A rubber track is tightened by an M10 screw that pushes the front wheel's fork forward, and this piece anchors the screw to the steel beam over the wheels. The screw's axis lies 20 mm above the beam's flat top, on the track's middle line; the top is flat from 88 mm inboard of that line to 21.2 mm outboard, where a bend begins, and it is cut away from 2 mm behind the fork's rearmost place. At peak drive the track pulls the fork back with about 5 kN, in mud and wet; each machine has two tracks, which makes 1,000 pieces a year.

With 5 kN at 20 mm above the beam, the lug must resist 100 N·m of tipping at its foot. I cut it from 12.7 mm S235 plate and weld it on edge across the beam. The foot is 61 mm long: 21 mm outboard, just short of the bend, and 40 mm inboard, where there is room. That section gives 100,000 / (61 × 12.7² / 6) = 61 MPa.

The same thickness gives the M10 thread 12.7 mm of engagement, so no nut has to be welded on. The hole is drilled and tapped after laser cutting, and masked when the welded frame is powder-coated. The plate ends 17 mm above the screw's axis, with its outer top corner cut off.

The model, in build123d:

```python
"""Tension lug."""

from build123d import *

BLOCK = 12.7
BEAM_TOP = 121
TENSION_Z = 141


def normal(facet):
    return sum((a.cross(b) for a, b in zip(facet, facet[1:] + facet[:1])), Vector()).normalized()


def outline(points, radius=0):
    """A flat shape through the points, its corners rounded."""
    points = [Vector(*p) for p in points]
    with BuildSketch() as shape:
        Polygon(*(points if normal(points).Z > 0 else points[::-1]), align=None)
        if radius:
            fillet(shape.vertices(), radius)
    return shape.sketch


with BuildPart() as lug:
    with BuildSketch(Plane.YZ):
        add(outline([(-40, BEAM_TOP), (21, BEAM_TOP), (21, TENSION_Z + 8), (12, TENSION_Z + 17), (-40, TENSION_Z + 17)]))
        with Locations((0, TENSION_Z)):
            Circle(10 / 2, mode=Mode.SUBTRACT)
    extrude(amount=BLOCK / 2, both=True)

result = lug.part
```
